A laboratory shaker has a platform that circles above an opening in its painted deck. This part borders the opening and narrows the slot under the platform, so that less splashed liquid gets in.

Datum: the deck's surface, at the centre of the orbit.

- The opening has a raised dam, 126.5 x 104.5 mm outside with 3.75 mm corners, 2.5 mm high and centred on the datum.
- The platform's lower edge is 4 mm above the deck. Its outline is 144 x 125 mm, centred 2 mm forward of the datum, and it circles with a radius of 1.5 mm. It must always overhang this part and clear it by 1 mm.
- Glued to the deck's paint; wiped with water and 70% ethanol; no load.
- 3,000 a year.

With 4 mm under the platform and 1 mm of running clearance, the thickness is 3 mm. That is a stock thickness of rubber sheet, so the part is a flat ring cut with a steel-rule die, a cheap tool. EPDM stands water and ethanol.

The inside is 126.8 x 104.8 mm, 0.15 mm a side over the foot of the dam, which places the ring without further marks, as long as its widest web, 7.1 mm, is laid to the front. Turned round, the ring would stick out by up to 0.5 mm behind the platform. The outside is 133 x 115 mm, centred 2 mm forward like the platform. The platform's edge then overhangs it by at least (125 - 115) / 2 - 1.5 = 3.5 mm all round the orbit, and drips fall outside. The narrowest web is 3.1 mm, about the sheet's thickness, so the ring can be cut and handled without tearing.

The model, in build123d:

```python
"""Kerb. The black ring round the dam of the deck's opening."""

from build123d import *

THROW = 1.5  # radius of the platform's orbit
PLATE = (120, 73.5)
SINK_L = 94
OPENING = (PLATE[0] + 3, SINK_L + 2 * THROW + 4, 2)  # in the deck
DAM = [size + 3.5 for size in OPENING[:2]] + [3.75]
KERB, KERB_ROOM, KERB_Y, KERB_T = (133, 115, 7), [size + 0.3 for size in DAM], -2, 3  # from the centre of the orbit; its top lies 1 under the platform's lower edge

with BuildPart() as kerb:
    with BuildSketch():
        with Locations((0, KERB_Y)):
            RectangleRounded(*KERB)
        RectangleRounded(*KERB_ROOM, mode=Mode.SUBTRACT)
    extrude(amount=KERB_T)

result = kerb.part
```
